If a robot's control fails, its lower arm runs past the end of its travel and must be caught. Two of these parts, side by side, catch it at each end.

- Each takes 1 kJ once and is then replaced.
- The force stays below 75 kN, and the part shortens by no more than 17 mm.
- Afterwards it still holds up the arm, about 6 kN on each.
- It stands on the edge of a 25.4 mm steel plate with an M8 thread, 16 mm deep, in the middle. The arm's flat face meets it squarely, 50 mm from that edge. At either end of the travel this face stops 11.5 mm to one side of the thread's axis; to the other side it reaches at least 18 mm.
- Light touches must leave it unharmed: a urethane bumper, with a head of 28 × 4 mm and a stem for a 24 mm hole, sits on the end toward the arm.
- Four per robot, 600 a year; indoors.

A thin steel tube that folds gives a nearly even force, takes the energy in a short stroke and does not throw the arm back. I turn a cup from S235, which is soft enough to fold without cracking.

The bumper's stem sets the bore at 24 mm. A 2.5 mm wall makes the outside 29 mm and the section π × 26.5 × 2.5 = 208 mm². At about 310 MPa while folding, that is 65 kN, and 15 mm of stroke takes 0.98 kJ. The folding stress is an estimate, so the cup has to be crushed in a test.

At both ends of the travel the arm's face stops 11.5 mm from the axis, so it leaves 3 mm of the rim bare and presses on only 174 mm² of the wall. If the bare part gave no help, the force would be 54 kN and 1 kJ would take 18.5 mm, which is 1.5 mm too much. So the cup must also be crushed under a face cut off like that. If it then shortens by more than 17 mm, the arm's faces have to be made to cover the whole rim at both ends before the cup is used.

With the bumper's 4 mm head, a length of 46 mm fills the 50 mm gap. A 6 mm floor with a 9 mm hole takes one M8 screw from inside, whose head lies at the bottom, far from the folds. One screw also makes replacement quick. Blackening is enough indoors.

The model, in CadQuery:

```python
"""Crush cup."""

import cadquery as cq

CLEAR = {4: 4.5, 5: 5.5, 6: 6.6, 8: 9, 10: 11, 12: 13.5, 16: 17.5, 20: 22}

CUP_D, CUP_WALL, CUP_L, CUP_FLOOR = 29, 2.5, 46, 6

result = (
    cq.Workplane("XY")
    .circle(CUP_D / 2)
    .extrude(CUP_L)
    .edges("%CIRCLE")
    .chamfer(0.5)
    .faces(">Z")
    .workplane()
    .cboreHole(CLEAR[8], CUP_D - 2 * CUP_WALL, CUP_L - CUP_FLOOR)
)
```
